- Holds an encoder's light source and circuit board true to the motor's shaft.
- Datum: the motor shield's rear face z = 0, the axis, and 0° at the light source.
- Shield: bearing seat 26.02 mm, free to 2.4 mm below the face; M2.5 threads on radius 21 at 50°, 180°, 310°.
- Shaft hub: its flange, 20 mm across, must pass through at assembly.
- Code disc: 35 mm across, from z = 7.6 to 8.6, turning at 5000 rpm.
- LED: body 4.7 across, rim 5.4 × 0.3, on radius 15, rim at z = 1.5, put in from below. Its two wire legs run outward under it at z = 0.6 to 1.05, and must not touch metal.
- Board: 48 mm across, 1.6 thick, underside at z = 10.4. It has a 2.1 mm hole and a 2.1 mm slot on radius 20.5, at 20° and 200°.
- Around it: a cover 50 mm inside.
- About 103 °C for long periods. Yearly need 10,000.

The optical gap hangs on this piece's height at over 100 °C, so it must neither creep nor swell. PPS with 40% glass hardly does either, and moulding forms all the seats at once.

A pilot 25.92 mm across and 1.4 high enters the bearing's seat, so the base centres on the same bore as the shaft. Its inside is 22.7 mm at the narrowest, 1.4 mm clear of the hub's flange all round.

Three posts stand directly on the shield and carry the board at 10.4 mm. The screws run through them, so the clamping force does not bend the floor. Between the feet the floor is raised by 1.5 mm, and the LED's legs pass beneath it. The posts' spacing is uneven, so base and board fit one way only.

A 40 mm wall, 1.5 mm thick at its foot, joins the posts. The disc clears them by 0.8 mm. Two 2 mm dowels place the board in its hole and slot; the screws only clamp.

The part in FreeCAD (millimetres):

```python
"""Encoder base."""

import math
import FreeCAD as App
import Part
from FreeCAD import Vector

LEAD_IN = 0.3
SMALL_HOLE = 2.9
REAR_BEARING = (10, 26, 8, 15.1)
BOARD_T = 1.6
GLUE = 0.05
BASE_H = 10.4
BASE_FOOT, BASE_WALL = 1.5, 1.5
BASE_D = 40
BASE_PILOT_H, BASE_PLAY = 1.4, 0.1
POST_D, POST_AT = 5.6, 21
POST_ANGLES = (50, 180, 310)  # uneven, so that base and board go on one way only
DOWEL_AT = 20.5
DOWEL_ANGLES = (20, 200)
DOWEL_D = 2
DOWEL_BOSS = 3.2
TRACK_AT = 15  # radius of the code tracks
LED_D = 4.7
LED_RIM = 5.4
LED_RIM_T = 0.3
LED_SOCKET_H = 4
LED_SOCKET_WALL = 0.9


def polar(radius, angle):
    return Vector(radius * math.cos(math.radians(angle)), radius * math.sin(math.radians(angle)), 0)


def revolved(points):
    """A half section of (radius, z), revolved about Z."""
    corners = [Vector(r, 0, z) for r, z in points]
    face = Part.Face(Part.makePolygon(corners + corners[:1]))
    return face.revolve(Vector(0, 0, 0), Vector(0, 0, 1), 360)


REAR_SEAT_R = REAR_BEARING[1] / 2 + 0.01
BASE_PILOT_R = REAR_SEAT_R - BASE_PLAY / 2
DOWELS = [polar(DOWEL_AT, angle) for angle in DOWEL_ANGLES]


def dowel():
    """A boss up to the board, and its peg."""
    top = BASE_H + BOARD_T
    return revolved([(0, BASE_FOOT), (DOWEL_BOSS / 2, BASE_FOOT), (DOWEL_BOSS / 2 - 0.15, BASE_H), (DOWEL_D / 2, BASE_H),
                     (DOWEL_D / 2, top - LEAD_IN), (DOWEL_D / 2 - LEAD_IN, top), (0, top)])


floor, pilot, socket = BASE_FOOT + BASE_WALL, BASE_PILOT_R, LED_D / 2 + LED_SOCKET_WALL
posts = [polar(POST_AT, angle) for angle in POST_ANGLES]

ring = revolved([(pilot - BASE_WALL, -BASE_PILOT_H), (pilot - LEAD_IN, -BASE_PILOT_H), (pilot, -BASE_PILOT_H + LEAD_IN),
                 (pilot, BASE_FOOT), (BASE_D / 2, BASE_FOOT), (BASE_D / 2 - 0.15, BASE_H),
                 (BASE_D / 2 - BASE_WALL + 0.15, BASE_H), (BASE_D / 2 - BASE_WALL, floor), (pilot - BASE_WALL - 0.1, floor)])

# round the inside corners at the pilot and at the foot of the wall
corners = [(pilot, BASE_FOOT), (BASE_D / 2 - BASE_WALL, floor)]
ring = ring.makeFillet(0.5, [e for e in ring.Edges if isinstance(e.Curve, Part.Circle)
                             and any(abs(e.Curve.Radius - r) < 1e-4 and abs(e.Curve.Center.z - z) < 1e-4
                                     for r, z in corners)])

added, holes = [], []
for at in posts:
    added.append(Part.makeCone(POST_D / 2 - 0.05, POST_D / 2, BASE_FOOT, at))  # feet
    added.append(Part.makeCone(POST_D / 2, POST_D / 2 - 0.15, BASE_H - BASE_FOOT, at + Vector(0, 0, BASE_FOOT)))
    holes.append(Part.makeCone(SMALL_HOLE / 2 + 0.05, SMALL_HOLE / 2 - 0.1, BASE_H, at))
for at in DOWELS:
    added.append(dowel().translated(at))

# socket of the LED, joined to the wall
socket_top = socket - LED_SOCKET_H * math.tan(math.radians(1))
led = Vector(TRACK_AT, 0, BASE_FOOT)
added.append(Part.makeCone(socket, socket_top, LED_SOCKET_H, led, Vector(0, 0, 1), 180).rotated(led, Vector(0, 0, 1), 90))
end = Part.Face(Part.makePolygon([
    led + Vector(0, -socket, 0),
    led + Vector(0, socket, 0),
    led + Vector(0, socket_top, LED_SOCKET_H),
    led + Vector(0, -socket_top, LED_SOCKET_H),
    led + Vector(0, -socket, 0),
]))
added.append(end.extrude(Vector((BASE_D - BASE_WALL) / 2 - TRACK_AT, 0, 0)))

below = Vector(TRACK_AT, 0, -BASE_PILOT_H)
holes.append(Part.makeCylinder(LED_RIM / 2 + GLUE, BASE_PILOT_H + BASE_FOOT + LED_RIM_T, below))
holes.append(Part.makeCylinder(LED_D / 2 + GLUE, BASE_H, below))

base = ring.multiFuse(added).removeSplitter()
for hole in holes:
    base = base.cut(hole)

result = base.removeSplitter()
Part.show(result)
```
